A solenoid unlocks the lowering or the forward tilt of a forklift's mast valve, and this piece closes the upper end of its pressure tube and draws a steel plunger up by 2.3 mm against 10 N. Measured from the tube's upper end (12 mm bore, 15 mm outside), the 11.8 mm plunger rests with its 60 degree conical tip, 6 mm across at the end, 12.3 mm below; a 3 x 20 mm stainless stop pin must end 17.2 mm below, a 4.5 mm return spring round that pin bears 4 mm below, and the coil's steel yoke lies 11.5 mm above, with a coil of 15.2 mm bore between. The tube holds hydraulic oil at up to 200 bar and 80 °C, and 6,000 pieces are needed a year.

The pole has to carry magnetic flux and hold back 200 bar, so I turn it from mild steel, which magnetises easily and loses most of it when the current stops. A spigot 11.94 mm across and 14 mm long enters the tube, with 0.03 mm all round for braze. The oil pushes with π/4 × 12² × 20 MPa = 2.26 kN, which over π × 12 × 14 = 528 mm² is only 4.3 MPa in the joint.

The face is a 60 degree hollow cone that matches the plunger. At rest they are 2.6 mm apart along the axis but only 1.3 mm square to the faces, which raises the pull at the start of the stroke. The stop pin is pressed into a 2.98 mm hole and leaves 0.3 mm of axial gap, so the plunger cannot stick to the pole. A 5 mm pocket round the pin takes the spring. Above the tube, a 15 mm head leads the flux up to the yoke.

The model, in FreeCAD:

```python
"""Pole. Z points up along the tube, whose upper end lies at z = 50."""

from math import radians, tan
import FreeCAD as App
import Part
from FreeCAD import Vector

BLOCK_H = 32
YOKE_Z = 61.5
POLE_Z = 36
PULL = 2.3
STOP_D = 3
STOP_L = 20
TUBE_D, TUBE_BORE, TUBE_END = 15, 12, 50
POLE_MOUTH, POLE_POCKET, POLE_SLOPE, SPRING_HOLE, SPRING_FLOOR = 11, 10, tan(radians(30)), 5, 62.5
STOP_DEPTH = SPRING_FLOOR + PULL + STOP_L - BLOCK_H - POLE_Z
POLE_BORE = [(SPRING_HOLE, POLE_POCKET), (STOP_D - 0.02, STOP_DEPTH - 0.5), (STOP_D - 0.1, STOP_DEPTH)]
POLE_OUT = [(TUBE_BORE / 2 - 0.03, POLE_Z), (TUBE_BORE / 2 - 0.03, TUBE_END), (TUBE_D / 2, TUBE_END), (TUBE_D / 2, YOKE_Z)]


def turned(outline):
    """A solid of revolution about Z, closed to the axis at both ends of its outline."""
    points = [(0, outline[0][1]), *outline, (0, outline[-1][1]), (0, outline[0][1])]
    profile = Part.Face(Part.makePolygon([Vector(r, 0, z) for r, z in points]))
    return profile.revolve(Vector(0, 0, 0), Vector(0, 0, 1), 360)


pole = turned(POLE_OUT)
for d, end in POLE_BORE:
    pole = pole.cut(Part.makeCylinder(d / 2, end, Vector(0, 0, POLE_Z)))
pole = pole.cut(Part.makeCone(POLE_MOUTH / 2, 0, POLE_MOUTH / 2 / POLE_SLOPE, Vector(0, 0, POLE_Z)))

result = pole.removeSplitter()
Part.show(result)
```
